- Job: give screws a metal thread under a boat's 2.1 mm plastic deck, at two places that are hard to reach once the deck is bonded on.
- Place one, a hinge at the stern: three M3 screws in line, 41 mm apart.
- Place two, a camera bracket at the bow: two M3 screws, 18 mm apart.
- At the hinge, the deck's flat underside ends 5 mm beyond the line of screws. Inward it is free for 30 mm.
- Loads are knocks on the camera and the swing of a light deckhouse; they should spread over the plastic.
- One part for both places is preferred, at 400 a year.
- Damp air.

Loose nuts would be lost behind a bonded deck, so the threads have to stay on a plate. I laser-cut it from 1.5 mm aluminium 5052-H32 and press M3 clinch nuts into 4.2 mm holes. The plate is bedded in adhesive sealant on the deck's underside before the deck is bonded on; otherwise it would drop as soon as both screws of the bracket were out.

One pattern serves both places. Five holes lie in line: one in the middle, two at 9 mm and two at 41 mm from it. The hinge uses the middle and outer ones, the bracket the inner pair, and the rest stay empty. At 9 mm pitch there is room between nuts 6.3 mm across.

The plate is 100 x 24 mm. Its holes lie only 5 mm from one long edge, because the deck's flat ends there. The other 19 mm reach inward and spread the load. Corners of 5 mm radius keep it from biting into the plastic.

The part in FreeCAD (millimetres):

```python
"""Nut plate."""

import FreeCAD as App
import Part
from FreeCAD import Vector

HINGE_SCREW_PITCH = 41
CLINCH_M3 = (4.2, 6.3, 1.5)
FOOT_SCREW_Y = 9
NUT_PLATE, NUT_PLATE_EDGE = (24, 100, 1.5), 5  # under the deck at the camera and at the hinge
SIDES = (-1, 1)  # port, starboard
HINGE_SCREWS = [k * HINGE_SCREW_PITCH for k in (-1, 0, 1)]
FOOT_SCREWS = [s * FOOT_SCREW_Y for s in SIDES]

length, width, thickness = NUT_PLATE
plate = Part.makeBox(length, width, thickness, Vector(-NUT_PLATE_EDGE, -width / 2, 0))
corners = [
    e for e in plate.Edges
    if abs(e.Vertexes[0].Z - e.Vertexes[-1].Z) > thickness / 2
]
plate = plate.makeFillet(5, corners)

holes = [
    Part.makeCylinder(CLINCH_M3[0] / 2, thickness + 2, Vector(0, y, -1))
    for y in HINGE_SCREWS + FOOT_SCREWS
]
plate = plate.cut(holes)

result = plate
Part.show(result)
```
